A drone's port wing plugs into its body, and this rib closes the wing's inner end. All places are taken from the main spar's axis at the joint plane. The main spar is 16 mm in diameter; the rear one, 8 mm, lies 160 aft and 12 below. The body offers a locating pocket, 8.6 high, 10.6 along the joint and 13 deep, centred 37 ahead and 2 below. A 20 × 8 mm connector, 12 long, sits 40 aft and 4 below. At 85 aft is a spring catch in a slot 14.6 wide: its bar's inner face is 14 inboard, its top 4 below, and it gives way by 3.3. A 2 mm foam strip, squeezed to 1.4, seals the joint. Someone may lift the 10 kg aircraft by this wing, which pulls 98 N on the catch. Make 200 a year.

One sintered PA12 piece can hold both spars, the plug, the key and the latch in true relation, and follow the aerofoil as well.

The web is 3.5 mm thick, pocketed from behind to 1.2 mm except at its flanges and bearing places. It stays closed, as the foam strip seals against it 0.7 mm from the joint plane. Collars 12 mm long hold the spars, with 0.2 mm on diameter for adhesive.

The key fits the pocket with 0.3 mm a side and has a 1 mm chamfer to find its way. The tongue is 14 mm wide and 4 mm thick, with a 2.5 mm barb and a 20° ramp that presses the catch down. At 98 N it takes 1.8 MPa in tension and about 8.5 MPa in bending, since the barb pulls off its centre. The plug's seat is set back 0.5 mm, so the wing can go in a little further for the catch to click.

The model, in CadQuery:

```python
"""Port root rib. x runs out along the spars from the joint plane, y aft along the joint, z up; the main spar's axis meets the joint plane at (0, 75, 261)."""

import math
import cadquery as cq

SWEEP = 25  # leading edge
APEX_Y = -347  # where the swept leading edges would meet
ROOT_X, BEND_X = 370, 978  # corners of the trailing edge
TAIL = [(ROOT_X, 211, 240), (BEND_X, 350, 260)]  # x, y, z
WING = [(ROOT_X, 255, 0.11, 0.2), (BEND_X, 259, 0.11, 0.17)]
REFLEX = 0.75  # share of the chord at which the camber turns; with the washout, the wing trims at cruise with neutral elevons
SKIN = 0.4
TAIL_T = 0.85  # half thickness of the section at its tail, before the two faces close on each other
BOND = 0.15  # glue line
FIT = SKIN + BOND  # ribs and frames lie this far inside the outer surface
JOINT_X = 516
JOINT_ANGLE = 24
JOINT_Y = APEX_Y + JOINT_X * math.tan(math.radians(SWEEP))
JOINT = cq.Location((JOINT_X, JOINT_Y, 0), (0, 0, 1), JOINT_ANGLE)  # x out along the spars, y aft along the joint
UPPER, LOWER = 1, -1


def straight(rows, column, x):
    a, b = rows
    return a[column] + (b[column] - a[column]) * (x - a[0]) / (b[0] - a[0])


def chord_line(x):
    """y and z of the leading edge, then of the trailing edge."""
    nose = APEX_Y + x * math.tan(math.radians(SWEEP)), straight(WING, 1, x)
    return *nose, straight(TAIL, 1, x), straight(TAIL, 2, x)


def naca(t):
    """Half thickness of a NACA four-digit section of unit chord and thickness."""
    return 5 * (0.2969 * math.sqrt(t) - 0.126 * t - 0.3516 * t ** 2 + 0.2843 * t ** 3 - 0.1036 * t ** 4)


def contour(x, t, side):
    """y and z of the outer surface at the share t of the chord: a reflexed aerofoil."""
    y0, z0, y1, z1 = chord_line(x)
    edge, z0 = side * (TAIL_T - (TAIL_T - SKIN - BOND / 3) * t ** 24), z0 + side * BOND / 3
    thickness, camber = (straight(WING, k, x) for k in (2, 3))
    z = z0 + (z1 + edge - z0) * t + (y1 - y0) * (camber * t * (1 - t) * (REFLEX - t) + side * thickness * naca(t))
    return y0 + (y1 - y0) * t, z


def surface(x, y, side, depth):
    """Height of the face that lies depth inside the upper or lower surface."""
    def outer(x, y):
        y0, _, y1, _ = chord_line(x)
        return contour(x, (y - y0) / (y1 - y0), side)[1]
    return outer(x, y) - side * depth * math.hypot(1, outer(x + 0.5, y) - outer(x - 0.5, y), outer(x, y + 0.5) - outer(x, y - 0.5))


def profile(x, side, depth, steps=28, short=3):
    """Points on one side of the section at x, from the nose aft, depth inside the outer surface; short is the number of points left off at the thin trailing edge."""
    points = []
    for k in range(steps + 1 - short):
        t = (1 - math.cos(math.pi * k / steps)) / 2
        if k == 0:
            inward = cq.Vector(0, 1, 0)
        else:
            before, after = (cq.Vector(x, *contour(x, t + d, side)) for d in (-1e-4, 1e-4))
            inward = (after - before).cross(cq.Vector(side, 0, 0)).normalized()
        spanwise = cq.Vector(0, *contour(x + 0.5, t, side)) - cq.Vector(0, *contour(x - 0.5, t, side))
        points.append(cq.Vector(x, *contour(x, t, side)) + inward * (depth * math.hypot(1, spanwise.dot(inward))))
    return points


def room(x0, x1, depth=FIT, count=4):
    """All that lies more than depth inside the outer surface."""
    def section(x):
        top, bottom = (profile(x, side, depth) for side in (UPPER, LOWER))
        points = [*top[:0:-1], (top[0] + bottom[0]) * 0.5, *bottom[1:]]
        round_nose = cq.Edge.makeSpline(points, parameters=list(range(len(points))))
        return cq.Wire.assembleEdges([round_nose, cq.Edge.makeLine(bottom[-1], top[-1])])
    return cq.Solid.makeLoft([section(x0 + (x1 - x0) * k / count) for k in range(count + 1)])


TALL = (150, 360)  # clears the body above and below
LEAD_IN = 0.4

# y and z in the joint plane
MAIN_SPAR, REAR_SPAR = (75, 261), (235, 249)
MAIN_D = 16
REAR_D = 8
KEY, PLUG = (38, 259), (115, 257)
KEY_SIZE = (12, 10, 8)
PLUG_W, PLUG_H, PLUG_L = 20, 8, 12  # six-pole blind-mate connector
ROOT_RIB, RIB_FACE, OVERTRAVEL = 3.5, 0.7, 0.5  # a 2 mm foam strip lies between the ribs; the wing goes a little further in to let its lock click
LOCK = (-16, 160, 257)  # a push button; z = 0 is the underside of the wing's tongue
LOCK_HOOK = 2
TONGUE_W = 14
TONGUE_H = 4
BARB = 2.5
BARB_ANGLE = 20
BARB_TIP = LOCK_HOOK - 1.1 - (BARB + 0.3) / math.tan(math.radians(BARB_ANGLE))


def across(x, place=(0, 0)):
    """A workplane parallel to the joint plane."""
    return cq.Workplane("YZ", origin=(x, *place))


def joint_pocket(y0, y1, depth):
    """A pocket that follows the wing's section at the joint between y0 and y1, depth inside the outer surface."""
    stations = [y0 + (y1 - y0) * (k / 20) ** 1.5 for k in range(21)]
    places = [(JOINT * cq.Location((0, y, 0))).toTuple()[0] for y in stations]
    top, bottom = ([(y, surface(p[0], p[1], side, depth)) for y, p in zip(stations, places)] for side in (UPPER, LOWER))
    return (
        across(RIB_FACE + 1.2)
        .spline(top)
        .lineTo(*bottom[-1])
        .spline(bottom[-2::-1], includeCurrent=True)
        .close()
        .extrude(ROOT_RIB)
    )


def root_web():
    """A closed web along the joint, pocketed from behind but for its flanges and where key, spars and lock bear; built in the joint's own axes."""
    web = cq.Workplane(origin=(RIB_FACE, -5, TALL[0])).box(ROOT_RIB, 322 + 5, TALL[1] - TALL[0], centered=False)
    for pocket in ((10, 29), (88, 146), (174, 226), (244, 290)):
        web = web.cut(joint_pocket(*pocket, FIT + 2))
    return web


def make_port_root_rib():
    """The wing's root: spar collars, plug seat, the key and the barbed tongue."""
    face = RIB_FACE
    piece = root_web()

    # The connector's pocket bottoms on a shoulder at each end, and its leads pass between them.
    piece = (
        piece
        .union(across(face, PLUG).rect(PLUG_W + 3.2, PLUG_H + 2.8).extrude(OVERTRAVEL + PLUG_L + 1.5 - face))
        .cut(across(OVERTRAVEL - 3, PLUG).rect(PLUG_W + 0.2, PLUG_H + 0.2).extrude(PLUG_L + 3))
        .cut(across(OVERTRAVEL, PLUG).rect(PLUG_W - 3, PLUG_H + 0.2).extrude(PLUG_L + 4))
    )

    # Spar collars, bored with a lead-in
    for spar, d in ((MAIN_SPAR, MAIN_D), (REAR_SPAR, REAR_D)):
        piece = (
            piece
            .union(across(face, spar).circle((d + 3.6) / 2).extrude(12))
            .copyWorkplane(across(face + 12))
            .pushPoints([spar])
            .cskHole(d + 0.2, d + 0.2 + 2 * LEAD_IN, 90)
        )

    piece = piece.intersect(cq.Workplane(obj=room(ROOT_X, JOINT_X + 30).moved(JOINT.inverse)))

    key = (
        across(-face - KEY_SIZE[0], KEY)
        .rect(KEY_SIZE[1], KEY_SIZE[2])
        .extrude(KEY_SIZE[0] + 2 * face)
        .faces("<X")
        .edges()
        .chamfer(1)
    )

    root, barb = face - LOCK[0], LOCK_HOOK - 0.1
    tongue = [(root, 0), (barb, 0), (barb, -BARB), (barb - 1, -BARB), (BARB_TIP, 0.3), (BARB_TIP, TONGUE_H - 1), (BARB_TIP + 1, TONGUE_H), (root, TONGUE_H)]
    tongue = cq.Workplane("XZ", origin=LOCK).polyline(tongue).close().extrude(TONGUE_W / 2, both=True)
    return piece.union(key).union(tongue)


result = make_port_root_rib()
```
